We need a part that holds the outer ring of a motor's front bearing in its pocket. Take the ring's front face as datum, with forward positive.

The outer ring is 42 mm outside and 27.4 mm inside; the inner ring and shaft turn and must not be touched. A retaining ring on the shaft reaches 1.2 mm forward and about 13.5 mm from the axis. The shaft is 20 mm across there, up to a shoulder at 3.3 mm. A pulley must stop on that shoulder, not on your part.

The bracket round the bearing has a recess 65 mm across. Its floor lies at -0.2 mm and has three M3 tapped holes on a 58 mm circle. Nothing may stand beyond 3.3 mm, screw heads included.

The shaft pushes the bearing forward with up to 227 N. Make 30,000 a year.

The bearing stands 0.2 mm proud of the recess floor, and I use that. A flat rim of 1.2 mm DC01 steel, screwed down outside the ring, springs by those 0.2 mm and clamps it. I estimate 250 N or more against the 227 N thrust, to be tested.

The disc is 64.4 mm across, with 0.3 mm of play all round. Its middle is embossed 1.6 mm forward. The boss starts at a radius of 19.3 mm, so only the outer ring is touched, and it clears the retaining ring by 0.4 mm. Its front lies at 2.8 mm, 0.5 mm behind the shaft's shoulder. The 21.5 mm hole leaves 0.75 mm round the shaft.

The rim's front is at 1.2 mm, so screw heads must be no more than 2 mm high. A progressive die pierces, embosses and blanks the plate, which is then zinc-plated.

CAD program (build123d, mm):

```python
"""Front plate. z = 0 on the face that bears on the bearing's outer ring; the screws spring its rim down by the nip, which clamps the ring with 250 N or more."""

from math import cos, radians, sin
from build123d import *

PLATE_D, PLATE_T, PLATE_HOLE, BOSS_D, BOSS_H = 64.4, 1.2, 21.5, 35.4, 1.6
PLATE_CIRCLE, M3_CLEAR = 58, 3.4


def polar(radius, angle):
    return radius * cos(radians(angle)), radius * sin(radians(angle))


def ring_of(circle, count, start):
    return [polar(circle / 2, start + 360 * k / count) for k in range(count)]


PLATE_SCREWS = ring_of(PLATE_CIRCLE, 3, 90)


def outline(points, plane=Plane.XY):
    """A closed sketch through corners (u, v), or (u, v, radius) where they are rounded."""
    if sum(a[0] * b[1] - a[1] * b[0] for a, b in zip(points, points[1:] + points[:1])) < 0:
        points = points[::-1]
    with BuildSketch(plane) as sketch:
        Polygon(*[p[:2] for p in points], align=None)
        for u, v, radius in (p for p in points if len(p) == 3):
            fillet(sketch.vertices().sort_by_distance((u, v, 0))[0], radius)
    return sketch.sketch


def section(points):
    """Half a section (radius, z), to be revolved about Z."""
    return outline(points, Plane.XZ)


foot, top = BOSS_D / 2 + BOSS_H, BOSS_D / 2
underside = [(PLATE_HOLE / 2, BOSS_H), (top, BOSS_H), (foot, 0), (PLATE_D / 2, 0)]
with BuildPart() as part:
    revolve(section(underside + [(r, z + PLATE_T) for r, z in underside[::-1]]), Axis.Z)
    with Locations(*PLATE_SCREWS):
        Hole(M3_CLEAR / 2)

result = part.part
```
